Fork that joins a universal joint to the splined sleeve of a truck's cardan shaft. Datum: the cross's centre; ears on X, shaft toward +Z.
- Bearing cups: 57.05 mm, on X, backs at 76 mm. Each is held by a 2 mm circlip (60 mm groove).
- The cross, 141 mm over its journals, is tilted in before the cups.
- Sleeve: 103 mm outside, 88 mm bore from z = 117 to 129; welded on, centred by this part.
- A 79.9 mm splined stem comes as near as z = 110.
- An M10x1 breather with a 13 mm cap must vent the room ahead of the stem, out of direct spray.
- The other fork's ears lie on Y, with ends rounded to a 42 mm radius, and swing 25 degrees each way.
- Load: 16 kNm peak, so 137 kN on each cup, 58.4 mm out, in opposite directions.
- The whole turns inside a 210 mm circle.
- 50,000 a year.

The ears see 137 kN each, so I forge the fork in 42CrMo4 and quench and temper it to 32 HRC, which can still be machined. It is forged lying flat, parted through both ears, with 4 degrees of draft on the bow. The ear faces are cut at 83 mm, which leaves room for the circlip grooves. Inside, the ears open toward their tips so that the cross can be tilted in.

The throat's floor is at 68 mm in the middle and falls away at 23 degrees toward both edges. That gives the other fork's ears room, and serves as draft.

A spigot of 87.94 mm runs to z = 129. It centres the sleeve and backs the weld, for which I cut a 30 degree bevel. An 82 mm hollow, with its floor at 107 mm, clears the stem by 3 mm. The breather's seat is sunk about 13 mm into the throat, 26 mm off the axis.

CAD program (FreeCAD, mm):

```python
"""Weld yoke."""

from math import cos, radians, sin, tan

import FreeCAD as App
import Part
from FreeCAD import Vector

CLOSED, OFFSET = 625, 102  # between the flanges' pitch planes; from such a plane to its cross
CENTRES = CLOSED - 2 * OFFSET
CUP_D = 57
SPAN = 152
CUP_BACK = SPAN / 2
CLIP_T, CLIP_GROOVE_D, CLIP_GROOVE_W = 2, 60, 2.15  # DIN 472, 57 x 2
CLIP_BACK = CUP_BACK + CLIP_T  # it bears on the outer wall of its groove
EAR_OUT, EAR_R, BORE_CHAMFER = 83, 42, 1
EAR_KNEE, EAR_RELIEF, EAR_BLEND = (50, -2), (67, -25), 16  # x, z on an ear's inner face: it backs the needles, and opens at the tip so that the cross can be tilted in
WELD_FORK = dict(half=78, back=114, throat=68, slope=23, high=46, hub=106)  # the throat is deepest at its rims
FORK_GAP, FORK_THROAT_R, FORK_WAIST, FORK_DRAFT, FORK_BOSS_R, FORK_WIDEST = 45, 38, 39, 4, 37, 8
WELD, BEAD_D = 116, 110
ROOT_GAP, BEVEL = 2, 30  # a V through the whole wall, backed by the spigot
SOCKET_D, SPIGOT_END, HOLLOW_D, HOLLOW_FLOOR = 88, 129, 82, 107  # the stem runs into the hollow of the hub
VENT_D = 10
VENT_AT, VENT_SEAT_D, VENT_SEAT = 26, 22, 92  # sunk in the throat, out of the spray, and off the axis, out of the grease's way

ORIGIN, Y_AXIS, Z_AXIS = Vector(0, 0, 0), Vector(0, 1, 0), Vector(0, 0, 1)


def rounded(corners):
    """A closed wire of straight lines, from its corners (point, fillet)."""
    bends = []
    for i, (point, radius) in enumerate(corners):
        if not radius:
            bends.append((point, None, point))
            continue
        before = (corners[i - 1][0] - point).normalize()
        after = (corners[(i + 1) % len(corners)][0] - point).normalize()
        angle = before.getAngle(after) / 2
        inward = (before + after).normalize()
        reach = radius / tan(angle)
        bends.append((point + before * reach, point + inward * (radius / sin(angle) - radius), point + after * reach))
    edges = []
    for i, (start, middle, end) in enumerate(bends):
        if middle is not None:
            edges.append(Part.Arc(start, middle, end).toShape())
        edges.append(Part.LineSegment(end, bends[(i + 1) % len(bends)][0]).toShape())
    return Part.Wire(edges)


def ellipse(centre, major, minor):
    """An elliptic wire, from its centre and its two half axes."""
    return Part.Wire([Part.Ellipse(centre + major, centre + minor, centre).toShape()])


def turned(*corners):
    """A body of revolution about Z, from its corners (radius, z), or (radius, z, fillet)."""
    section = rounded([(Vector(c[0], 0, c[1]), c[2] if len(c) == 3 else 0) for c in corners])
    return Part.Face(section).revolve(ORIGIN, Z_AXIS, 360)


def new_edges(body, *parts):
    """The edges of a body that none of its parts had."""
    old = Part.makeCompound([e for part in parts for e in part.Edges if not e.Degenerated])
    found = []
    for e in body.Edges:
        if e.Degenerated:
            continue
        middle = e.valueAt((e.FirstParameter + e.LastParameter) / 2)
        if old.distToShape(Part.Vertex(middle))[0] > 0.01:
            found.append(e)
    return found


def bored(forging):
    """Faces both ears and gives each its cup seat, chamfer and circlip groove."""
    r, groove, inner = CUP_D / 2, CLIP_GROOVE_D / 2, CLIP_BACK - CLIP_GROOVE_W
    half = [(r, inner), (groove, inner), (groove, CLIP_BACK), (r, CLIP_BACK), (r, EAR_OUT - BORE_CHAMFER), (r + BORE_CHAMFER + 1, EAR_OUT + 1), (0, EAR_OUT + 1)]
    bore = turned(*[(x, -z) for x, z in half[::-1]], *half).rotated(ORIGIN, Y_AXIS, 90)
    faced = Part.makeBox(2 * EAR_OUT, CLOSED, CLOSED, Vector(-EAR_OUT, -CLOSED / 2, -CLOSED / 2))
    return forging.common(faced).cut(bore)


def fork(half, back, throat, slope, high, hub):
    """An inner fork as forged, parted on XZ: a drafted bow with round ears, a boss on each ear, and the hub."""
    levels = [(y, abs(y) * tan(radians(FORK_DRAFT))) for y in (-60, 0, 60)]
    sections = [
        ellipse(Vector(0, y, -FORK_WIDEST), Vector(0, 0, back + FORK_WIDEST - draft), Vector(half - draft, 0, 0))
        for y, draft in levels
    ]
    bow = Part.makeLoft(sections, True, True)

    end = radians(10)
    x = -half - 5
    ear_y, ear_z = EAR_R * cos(end), EAR_R * sin(end)
    flanks = []
    for side in (1, -1):
        flank = Part.BSplineCurve()
        flank.interpolate(
            Points=[
                Vector(x, side * y, z)
                for y, z in ((ear_y, ear_z), (FORK_WAIST, 30), (high - 2, back - 37), (high, back + 5))
            ],
            InitialTangent=Vector(0, -side * sin(end), cos(end)),
            FinalTangent=Vector(0, 0, 1),
        )
        flanks.append(flank.toShape())
    ear = Part.Arc(Vector(x, -ear_y, ear_z), Vector(x, 0, -EAR_R), Vector(x, ear_y, ear_z)).toShape()
    top = Part.LineSegment(Vector(x, high, back + 5), Vector(x, -high, back + 5)).toShape()
    outline = Part.Face(Part.Wire([ear, flanks[0], top, flanks[1]])).extrude(Vector(-2 * x, 0, 0))
    bow = bow.common(outline)
    rims = [e for e in bow.Edges if abs(e.CenterOfMass.y) > FORK_WAIST - 6 and e.CenterOfMass.z > 10]
    bow = bow.makeFillet(4, rims)

    stem = turned((0, back - 66), (hub / 2, back - 66, 20), (hub / 2, back + 30), (0, back + 30))
    stem = stem.rotated(ORIGIN, Z_AXIS, 90)
    body = bow.fuse(stem)
    body = body.makeFillet(10, new_edges(body, bow, stem))

    sections = []
    for y, draft in levels:
        floor = throat + abs(y) * tan(radians(slope))
        side = [
            (EAR_RELIEF[0] + draft, -60, 0),
            (EAR_RELIEF[0] + draft, EAR_RELIEF[1], EAR_BLEND),
            (EAR_KNEE[0] + draft, EAR_KNEE[1], EAR_BLEND),
            (FORK_GAP + 2 * draft, floor, FORK_THROAT_R + 2 * draft),
        ]
        corners = side + [(-x, z, radius) for x, z, radius in side[::-1]]
        sections.append(rounded([(Vector(x, y, z), radius) for x, z, radius in corners]))
    gap = Part.makeLoft(sections, True, True)
    opened = body.cut(gap)
    opened = opened.makeFillet(3, new_edges(opened, body, gap))

    sections = [
        ellipse(Vector(x, 0, flow), Vector(0, 0, FORK_BOSS_R + flare + flow + 0.1), Vector(0, -FORK_BOSS_R - flare, 0))
        for x, flow, flare in ((65, 6, 1.5), (72, 2.5, 3), (78, 0.8, 2.5), (EAR_OUT + 5, 0, 0))  # it flares into the ear, and flows out toward the root
    ]
    relief = Part.makeBox(
        2 * EAR_RELIEF[0] + 8, CLOSED, CLOSED, Vector(-EAR_RELIEF[0] - 4, -CLOSED / 2, -CLOSED)
    )
    boss = Part.makeLoft(sections, True, False, False, 8).cut(relief)  # it keeps out of the tip's relief
    return opened.fuse(boss).fuse(boss.rotated(ORIGIN, Z_AXIS, 180))


def bevel(d, side):
    """Where the weld's V reaches diameter d, on the yoke's side (-1) or the sleeve's (1)."""
    return d / 2, WELD + side * (ROOT_GAP / 2 + (d - SOCKET_D) / 2 * tan(radians(BEVEL)))


SPIGOT_R = SOCKET_D / 2 - 0.03
SPIGOT_OUTLINE = [(SPIGOT_R - 0.8, SPIGOT_END), (SPIGOT_R, SPIGOT_END - 0.8), bevel(2 * SPIGOT_R, -1), bevel(BEAD_D, -1)]
HOLLOW_OUTLINE = [(HOLLOW_D / 2, SPIGOT_END), (HOLLOW_D / 2, HOLLOW_FLOOR, 2), (0, HOLLOW_FLOOR)]

yoke = bored(fork(**WELD_FORK))
yoke = yoke.cut(turned(*HOLLOW_OUTLINE[::-1], *SPIGOT_OUTLINE, (BEAD_D / 2, CENTRES), (0, CENTRES)))
yoke = yoke.cut(Part.makeCylinder(VENT_SEAT_D / 2, VENT_SEAT, Vector(0, VENT_AT, 0)))
yoke = yoke.cut(Part.makeCylinder(VENT_D / 2, SPIGOT_END, Vector(0, VENT_AT, 0)))

result = yoke
Part.show(result)
```
